All protective earths of a twenty-circuit panelboard meet at one terminal bar beside the left main breaker. It carries current only in a fault.

The datum is midway between two M6 studs on the mounting pan, one 274 mm above the other.

- Seats: a brass spacer on each stud, 12 mm across, holds the bar 10 mm off the pan and connects it to the pan.
- Two supply earths: 50 mm² copper with M8 lugs, 20 mm wide. One comes from above and one from below.
- Twenty circuit earths, each under its own M5 screw, so that one can be removed alone.
- One 25 mm² lead with an M6 lug bonds the box. It goes to a stud 48 mm left of the datum and 230 mm below it, and the installer must never need to loosen it.
- Every terminal is worked from the front with hand tools.
- Fault current: 6 kA.
- The breaker's side is 30.5 mm to the right of the studs; the pan's edge is 33 mm to the left.
- Needed: 400 a year.

Twenty-three earths need a place each on one bar, and the bar must not be weaker than the 50 mm² supply earths. I saw it from 20 x 5 mm ETP copper, 340 mm long, then drill, tap and tin it. At an M8 hole, (20 - 8) x 5 = 60 mm² remains. A 4 mm bar would leave 48 mm², less than the cable.

The M8 places are 158 mm from the datum, beyond the fixing holes. There the lugs point off the bar's ends and cover no other terminal. The box lead's M6 place is 120 mm below the datum, toward its stud on the box, and has no other wire on it.

The twenty M5 threads are 12 mm apart, which leaves 1 mm between conical washers 11 mm across. Their row is centred 9 mm above the datum to make room for the box lead.

The M8 and M6 holes are reamed for pressed-in studs, so each lug is fastened by a nut in front. The bar itself sits on its spacers through two 6.6 mm holes.

The part in OpenSCAD (millimetres):

```openscad
// Earth bar. An M5 way for each branch, and seats for pressed-in studs: M6 for the box's bond, M8 at the ends for the sources' lugs.
// It lies on its back: y runs up the board, z toward the user. The origin is on the bar's front face, 15 mm in front of the datum on the pan.
// EARTH_Z, EARTH_WAYS_Z and BOND_Z are heights above the panelboard's underside; the datum is at EARTH_Z.

$fn = 96;

CLEAR_M6 = 6.6;  // clearance hole
BRANCHES = 10;  // in each of two columns
BAR_THICK = 5;
EARTH_Z = 685;
EARTH_WIDTH = 20;
EARTH_LENGTH = 340;
EARTH_WAYS = 2 * BRANCHES;
EARTH_WAYS_Z = 694;
EARTH_PITCH = 12;
EARTH_FIXINGS = 274;
EARTH_LUGS = 316;
BOND_Z = 565;
EARTH_WAY_ZS = [for (k = [0 : EARTH_WAYS - 1]) EARTH_WAYS_Z + (k - (EARTH_WAYS - 1) / 2) * EARTH_PITCH];
eps = 0.01;

module hole(d, y) {
    translate([0, y, -BAR_THICK - eps])
        cylinder(d = d, h = BAR_THICK + 2 * eps);
}

difference() {
    translate([-EARTH_WIDTH / 2, -EARTH_LENGTH / 2, -BAR_THICK])
        cube([EARTH_WIDTH, EARTH_LENGTH, BAR_THICK]);

    for (side = [-1, 1]) {
        hole(CLEAR_M6, side * EARTH_FIXINGS / 2);
        hole(8, side * EARTH_LUGS / 2);
    }

    for (z = EARTH_WAY_ZS)
        hole(5, z - EARTH_Z);
    hole(6, BOND_Z - EARTH_Z);
}
```
